The drive gearbox of a robot track stands on a sliding plate, and two screws must press that plate toward the rack to set the backlash. Please design the block that holds these screws. One a track, 120 a year.

Datum: x outward from the plate's outer edge, y along the track from the pinion's axis, z = 0 at the underside of the steel shelf above. The plate is 20 mm thick, directly under the shelf, and slides 2 mm each way in x. The shelf is 40 mm thick, ends at x = 35, and has two 11 mm holes at x = 20, y = ±30 for M10 screws from above.

The teeth push the plate away from the rack with up to 2.5 kN. The two pushing points should be at least 100 mm apart, so that the fitter can also square the plate. Screws and lock nuts are M10.

Two directions of thread in one small piece call for a solid bar. It is S235 square bar, 25 x 25 x 160 mm, sawn, drilled and tapped.

The push screws run through it at y = ±65, which is 130 mm apart, and at half its height, z = -12.5. There they meet the edge of the 20 mm plate well inside its thickness. With 2.5 kN shared by two M10 screws, 25 mm of thread is plenty.

Two vertical M10 threads at y = ±30 take the screws from the shelf. They lie between the push screws, so no holes cross.

The block hangs at x = 7.5 to 32.5. That leaves the plate its 2 mm of travel and keeps the block inside the shelf's edge. The push of 2.5 kN, 12.5 mm below the shelf, tips it with only 31 N m.

The part in build123d (millimetres):

```python
"""Push block, drawn in its place on the carriage: the brief's datum lies at x = 700, y = -150, z = 397, and the axes point the same way."""

import math
from typing import NamedTuple
from build123d import *

BEAM = 200
BEAM_Z = 220
BEAM_TOP = BEAM_Z + BEAM / 2
SEAT_T = 25
SHOULDER = 7
RAIL_Z = BEAM_TOP + SEAT_T - SHOULDER
BLOCK_TOP = 60
DRIVE_Y = -150
SADDLE_T = 40
SKIM = 1
SADDLE_Z = RAIL_Z + BLOCK_TOP - SKIM
SADDLE_TOP = SADDLE_Z + SADDLE_T
PUSH_X, PUSH_W, PUSH_L, PUSH_GAP = 720, 25, 160, 65
PITCH = {4: 0.7, 5: 0.8, 6: 1, 8: 1.25, 10: 1.5, 12: 1.75, 16: 2, 20: 2.5, 24: 3}
CLEARANCE = {4: 4.5, 5: 5.5, 6: 6.6, 8: 9, 10: 11, 12: 13.5, 16: 17.5, 20: 22, 24: 26}
TAP_DRILL = {4: 3.3, 5: 4.2, 6: 5, 8: 6.8, 10: 8.5, 12: 10.2, 16: 14, 20: 17.5, 24: 21}
COUNTERBORE = {5: 10, 6: 11, 8: 15, 10: 18, 12: 20, 16: 26, 20: 36}
X, Y, Z = Vector(1, 0, 0), Vector(0, 1, 0), Vector(0, 0, 1)
SIDES = (-1, 1)


def facing(out, origin=(0, 0, 0), across=None):
    """A plane whose z is out."""
    return Plane(origin=origin, x_dir=across or (Y if abs(out.X) > 0.9 else X), z_dir=out)


def outline(points):
    """A face through (x, y) corners; (x, y, r) rounds that corner."""
    corners, ends = [Vector(p[0], p[1]) for p in points], []
    for k, here in enumerate(corners):
        back, on = (corners[k - 1] - here).normalized(), (corners[(k + 1) % len(corners)] - here).normalized()
        r, half = points[k][2] if len(points[k]) > 2 else 0, math.radians(back.get_angle(on)) / 2
        ends.append((here + back * (r / math.tan(half)), here + (back + on).normalized() * (r / math.sin(half) - r), here + on * (r / math.tan(half))) if r else (here, None, here))
    edges = []
    for (a, middle, b), (c, _, _) in zip(ends, ends[1:] + ends[:1]):
        edges += [Edge.make_three_point_arc(a, middle, b)] if middle is not None else []
        edges += [Edge.make_line(b, c)] if (c - b).length > 1e-6 else []
    return Face(Wire(edges))


def oblong(x0, x1, y0, y1, r=0):
    return [(x0, y0, r), (x1, y0, r), (x1, y1, r), (x0, y1, r)]


def centred(w, h, r=0, x=0, y=0):
    return oblong(x - w / 2, x + w / 2, y - h / 2, y + h / 2, r)


def slab(sketch, low, high, plane=Plane.XY, mode=Mode.ADD):
    """Extrudes a sketch between two heights over its plane."""
    face = outline(sketch) if isinstance(sketch, list) else sketch
    extrude(plane.offset(low) * face, high - low, dir=plane.z_dir, mode=mode)


class Holes(NamedTuple):
    """Like holes, with their mouths at the points and out pointing away from the metal.

    clear, sink and tap are named by their thread; drill, ream and bore by their diameter; face clears a round seat of that diameter.
    sunk: the depth of a counterbore. over: how high the metal stands above the mouth beforehand. cast: the hole that is there already.
    lead: the chamfer that leads a bearing or seal in.
    """
    kind: str
    d: float
    at: list
    out: Vector
    depth: float
    sunk: float = 0
    through: bool = False
    over: float = 0
    cast: float = 0
    lead: float = 0

    def profile(self):
        top, bottom = self.over + 0.01, -self.depth - 0.01 * (self.through or self.kind in ("clear", "sink"))
        r = (CLEARANCE[self.d] if self.kind in ("clear", "sink") else self.d) / 2
        if self.kind == "sink":
            wall = [(1.12 * self.d + top, top), (r, r - 1.12 * self.d), (r, bottom)]
        elif self.kind == "clear" and (self.sunk or self.over):
            wall = [(COUNTERBORE[self.d] / 2, top), (COUNTERBORE[self.d] / 2, -self.sunk), (r, -self.sunk), (r, bottom)]
        elif self.lead:
            wall = [(r + self.lead + top, top), (r, -self.lead), (r, bottom)]
        else:
            wall = [(r, top), (r, bottom)]
        if self.kind == "tap" and not self.through:
            r, bottom = TAP_DRILL[self.d] / 2, bottom - 2 * PITCH[self.d]
            wall += [(r, -self.depth), (r, bottom)]
        pointed = self.kind in ("tap", "drill", "ream") and not self.through
        return [(0, top), *wall, (0, bottom - 0.6 * r * pointed)]

    def seats(self, frame=Location(), lift=0):
        """Where the screws, nuts or washers of these holes lie."""
        return [frame * facing(self.out, Vector(p) + self.out * (lift - self.sunk)).location for p in self.at]

    def threads(self):
        return [{"male": False, "d": self.d, "pitch": PITCH[self.d], "from": tuple(p), "to": tuple(Vector(p) - self.out * self.depth)} for p in self.at]


class Flat(NamedTuple):
    """A milled oblong seat about the plane's origin; the metal stood over it by that much."""
    plane: Plane
    w: float
    h: float
    over: float
    corner: float = 10


class Spigot(NamedTuple):
    """A milled face out to that diameter, on which a pilot of diameter d is left standing."""
    plane: Plane
    d: float
    outside: float
    over: float


def room(feature):
    """The solids that a feature takes away."""
    if isinstance(feature, Flat):
        return [Solid.extrude(feature.plane * outline(centred(feature.w, feature.h, feature.corner)), feature.plane.z_dir * (feature.over + 0.01))]
    if isinstance(feature, Spigot):
        return [feature.plane.location * Solid.revolve(Plane.XZ * outline(oblong(feature.d / 2, feature.outside / 2, 0, feature.over)), 360, Axis.Z)]
    hole = Solid.revolve(Plane.XZ * outline(feature.profile()), 360, Axis.Z)
    return [facing(feature.out, p).location * hole for p in feature.at]


def cut(*features):
    add([solid for feature in features for solid in room(feature)], mode=Mode.SUBTRACT)


def taps(d, at, out, depth, through=False):
    return Holes("tap", d, at, out, depth, through=through)


PUSH_SCREWS = Holes("clear", 10, [(PUSH_X, DRIVE_Y + y, SADDLE_TOP) for y in (-30, 30)], Z, SADDLE_T)
PUSH_TAPS = taps(10, [(PUSH_X + PUSH_W / 2, DRIVE_Y + y * PUSH_GAP, SADDLE_Z - PUSH_W / 2) for y in SIDES], X, PUSH_W, True)
PUSH_HOLES = [PUSH_TAPS, taps(10, [(x, y, SADDLE_Z) for x, y, _ in PUSH_SCREWS.at], Z, PUSH_W, True)]

with BuildPart() as block:
    slab(centred(PUSH_W, PUSH_L, 0, PUSH_X, DRIVE_Y), SADDLE_Z - PUSH_W, SADDLE_Z)
    cut(*PUSH_HOLES)

result = block.part
```
